- Keep fingers and stone chips out of a pinion that runs along a rack.
- Datum: the pinion's axis, and the underside of the steel plate that it hangs through.
- Pinion: 44 mm over its teeth; its lower end is 26 mm below the plate.
- Rack: its tooth tips pass 18 mm from the axis, on one side only. The bar under the rack may stand out 0.5 mm further.
- Plate: 12 mm thick, flat underneath, reaching 42 mm from the axis on the side away from the rack and 75 mm each way along it. It has two M6 threads right through, 78 mm apart along the rack and 10 mm from the axis, on the side away from the rack.
- Room: a beam's face lies 37.5 mm below the plate.
- Loads: none but knocks. It travels with the drive at 30 m/min, in damp and dust.
- 60 a year.

A cup with one side cut away does the job: closed all round and underneath, open only where the teeth meet. It is milled from a block of 6061-T6, which is light and, at this number, needs no bending or welding fixture. Black paint protects it.

The pocket is 50 mm across and 29 deep. It clears the pinion by 3 mm all round and 3 mm below, and leaves a 3 mm floor. The block is 32 mm high, so 5.5 mm remains above the beam.

On the rack's side the block ends 14 mm from the axis. That cuts the pocket open by about 41 mm and runs 4 mm from the rack's teeth. On the other side it ends flush with the plate, at 42 mm.

Two M6 screws go up through the solid ends, 78 mm apart, with their heads sunk.

CAD program (CadQuery, mm):

```python
"""Pinion guard. The pinion's axis is Z; the guard's underside is z = 0, the plate's underside is z = 32, and the rack lies toward -X."""

import cadquery as cq

CLEARANCE = {3: 3.4, 4: 4.5, 5: 5.5, 6: 6.6, 8: 9, 10: 11, 12: 14.5}
COUNTERBORE = {6: (11, 6.5), 8: (15, 9)}  # across, deep
GUARD, GUARD_X, GUARD_POCKET = (56, 96, 32), 14, (50, 29)  # its open side runs 4 from the rack's teeth
GUARD_HOLES = [(10, -78 / 2), (10, 78 / 2)]

(wide, long, top), (across, deep) = GUARD, GUARD_POCKET

result = (
    cq.Workplane("XY")
    .center(GUARD_X, 0)
    .rect(wide, long)
    .extrude(top)
    .edges("|Z")
    .fillet(6)
    .faces(">Z")
    .workplane(origin=(0, 0, 0))
    .hole(across, deep)
    .faces("<Z")
    .workplane(origin=(0, 0, 0))
    .pushPoints(GUARD_HOLES)
    .cboreHole(CLEARANCE[6], *COUNTERBORE[6])
)
```
